The front end of a 1 kW traction motor must be fixed to a wheel unit's arm and hold the rotor's front bearing. All heights are from the arm's outer face.

- Arm: 95 mm bore; four M8 threads on a 132 mm circle at 45°, 15 mm deep.
- Bearing: 17 × 40 × 12, from 13 to 25. A spring pushes it toward the arm with 60 N.
- Coupling: 30 mm across, turning, up to 11.
- Motor housing: seated at 12, bore 96 mm. Four M5 tie screws at radius 64 (59.5° and every 90°) reach down to 1.
- Windings: from 18, 64 mm inside. The turning rotor collar begins at 26.
- The motor weighs about 5 kg and gives 9 N m at its peak; floor shocks shake it.
- Damp and dust outside. 300 a year.

Arm, bearing and housing must share one axis, so their seats are turned on one piece of 6061. The outline is then milled and the holes drilled. Black anodising protects it.

- The plate is 12 mm thick, which gives the M5 tie screws 11 mm of thread. An M8 × 25 screw then reaches 13 mm into the arm.
- A 95 mm pilot, 3 mm high, enters the arm. On the other face a 95.9 mm spigot, 4 mm high, centres the housing and stays 2 mm below the windings.
- The bearing sits in a 50 mm boss inside the windings, with a 5 mm wall. The boss ends at 25 mm, 1 mm short of the rotor's collar.
- A 32 mm passage clears the coupling by 1 mm and leaves a 4 mm ledge against which the spring holds the bearing.
- The 122 mm square keeps 3.4 mm outside the tie holes. Its corners are rounded on a 154 mm circle, 6.5 mm beyond the M8 holes.

The part in build123d (millimetres):

```python
"""Motor flange."""

import math
from build123d import *

EDGE = 0.5  # lead-in chamfer
SLIP = 0.04  # clearance of the pilot in the arm's bore, taken off the pilot
CLEAR = {3: 3.4, 4: 4.5, 5: 5.5, 6: 6.6, 8: 9}
PLATE_PILOT_D = 95
FLANGE_SQUARE = 122
FLANGE_CORNER_D = 154
FLANGE_T = 12
MOTOR_PCD = 132
TIE_R, TIE_ANGLE = 64, 59.5  # M5
MOTOR_PILOT_H = 3
SPIGOT_H = 4
SPIGOT_PLAY = 0.1
HOUSING_FRONT_BORE = 96
FRONT_BEARING, FRONT_BEARING_Z, FRONT_BOSS_D, FRONT_PASSAGE_D = (17, 40, 12), 13, 50, 32  # 6203


def polar(r, angle):
    return (r * math.cos(math.radians(angle)), r * math.sin(math.radians(angle)))


def circle_of(pcd, count, start=0):
    return [polar(pcd / 2, start + 360 * k / count) for k in range(count)]


MOTOR_HOLES, TIE_HOLES = circle_of(MOTOR_PCD, 4, 45), circle_of(2 * TIE_R, 4, TIE_ANGLE)


def half_section(*corners):
    """Half a turned section. A corner is (diameter, z), or (diameter, z, chamfer); a negative chamfer is a radius."""
    with BuildSketch(Plane.XZ) as section:
        Polygon(*[(c[0] / 2, c[1]) for c in corners], align=None)
        for d, z, size in (c for c in corners if len(c) == 3):
            corner = section.vertices().sort_by_distance((d / 2, z, 0))[0]
            chamfer(corner, size) if size > 0 else fillet(corner, -size)
    return section.sketch


def flange_sketch():
    with BuildSketch() as outline:
        Rectangle(FLANGE_SQUARE, FLANGE_SQUARE)
        Circle(FLANGE_CORNER_D / 2, mode=Mode.INTERSECT)
    return outline.sketch


pilot, spigot, seat = PLATE_PILOT_D - SLIP, HOUSING_FRONT_BORE - SPIGOT_PLAY, FRONT_BEARING[1]
boss, top = FRONT_BEARING_Z + FRONT_BEARING[2], FLANGE_T + SPIGOT_H
with BuildPart() as flange:
    extrude(flange_sketch(), FLANGE_T)
    revolve(half_section((0, -MOTOR_PILOT_H), (pilot, -MOTOR_PILOT_H, EDGE), (pilot, 0), (spigot, FLANGE_T), (spigot, top, EDGE), (FRONT_BOSS_D, top), (FRONT_BOSS_D, boss, EDGE), (0, boss)), Axis.Z)
    revolve(half_section((0, -MOTOR_PILOT_H), (FRONT_PASSAGE_D, -MOTOR_PILOT_H), (FRONT_PASSAGE_D, FRONT_BEARING_Z), (seat, FRONT_BEARING_Z), (seat, boss - EDGE), (seat + 1, boss), (0, boss)), Axis.Z, mode=Mode.SUBTRACT)
    with Locations(*MOTOR_HOLES):
        Hole(CLEAR[8] / 2)
    with Locations(*TIE_HOLES):
        Hole(2.5)

result = flange.part
```
